Two optical sensors must see whether both belts of a drive are still there. They are M12 threaded barrels, 42 mm long, and see up to 30 mm. This part holds them inside the belts' loop, under a flat steel plate with two M6 threads, 22 mm apart. The plate leans with the whole drive, and "below" is meant square to it. From the midpoint of those threads, the belts' teeth run past about 66 mm to one side, with the belts' middles 23 and 55 mm below the plate. The clear gap between the two pulleys is about 95 mm along the threads' line, with that midpoint about in its middle, and 90 mm is free below the plate. The only load is the sensors' weight under vibration, in a closed, dry case; 36 a year.

With next to no load, a folded angle of 2 mm sheet is enough, laser-cut and bent once. It needs no tooling for 36 a year.

The foot is 44 × 40 mm and has two 6.6 mm holes for the M6 screws. The wall hangs down 66 mm, with its outer face 26 mm from the screws' line. That leaves about 40 mm to the belt's teeth. A sensor that stands 20 mm out of the wall then looks across some 20 mm, inside its 30 mm range.

Two 12.3 mm holes sit 23 and 55 mm below the plate, so each sensor faces the middle of its belt. The holes are round, and the distance is set with the nuts on the sensors' threads. At 44 mm wide the bracket stays clear of both pulleys.

The model, in CadQuery:

```python
"""Sensor bracket, drawn upside down: the foot lies against the plate at z = 0, and z points away from the plate.
The origin is the middle of the foot; the screws' midpoint is at y = -6, and the belts' teeth pass on the +y side."""

import cadquery as cq

CLEAR = {3: 3.2, 4: 4.5, 6: 6.6, 10: 11, 12: 13.5, 16: 17.5, 20: 22}
MOVING_H = 155
BELT_W = 20
TRACK, PULLEY_Z, PULLEY_H = BELT_W + 4, 208, 56  # a belt's track on the pulleys, the height of their underside (from the same zero as PLATE_Z), and their own height
BELT_ZS = [PULLEY_Z + z - BELT_W / 2 for z in (TRACK / 2, PULLEY_H - TRACK / 2)]
WATCH_L = 44
WATCH_W = 40
WATCH_H = 66
WATCH_SCREWS = [(-11, -6), (11, -6)]
SENSOR_D = 12
CASE_Z = MOVING_H
CASE_H = 120
PLATE_Z = CASE_Z + CASE_H
SHEET_T, SHEET_R = 2, 2

SENSOR_DROPS = [PLATE_Z - z - BELT_W / 2 for z in BELT_ZS]

bend = SHEET_R + SHEET_T
out = WATCH_W / 2

bracket = (
    cq.Workplane("YZ")
    .moveTo(-out, 0)
    .lineTo(out - bend, 0)
    .tangentArcPoint((out, bend), relative=False)
    .lineTo(out, WATCH_H)
    .lineTo(out - SHEET_T, WATCH_H)
    .lineTo(out - SHEET_T, bend)
    .tangentArcPoint((out - bend, SHEET_T), relative=False)
    .lineTo(-out, SHEET_T)
    .close()
    .extrude(WATCH_L / 2, both=True)
)

bracket = (
    bracket.copyWorkplane(cq.Workplane("XY"))
    .pushPoints(WATCH_SCREWS)
    .circle(CLEAR[6] / 2)
    .cutThruAll()
)

bracket = (
    bracket.copyWorkplane(cq.Workplane("XZ"))
    .pushPoints([(0, drop) for drop in SENSOR_DROPS])
    .circle((SENSOR_D + 0.3) / 2)
    .cutThruAll()
)

result = bracket
```
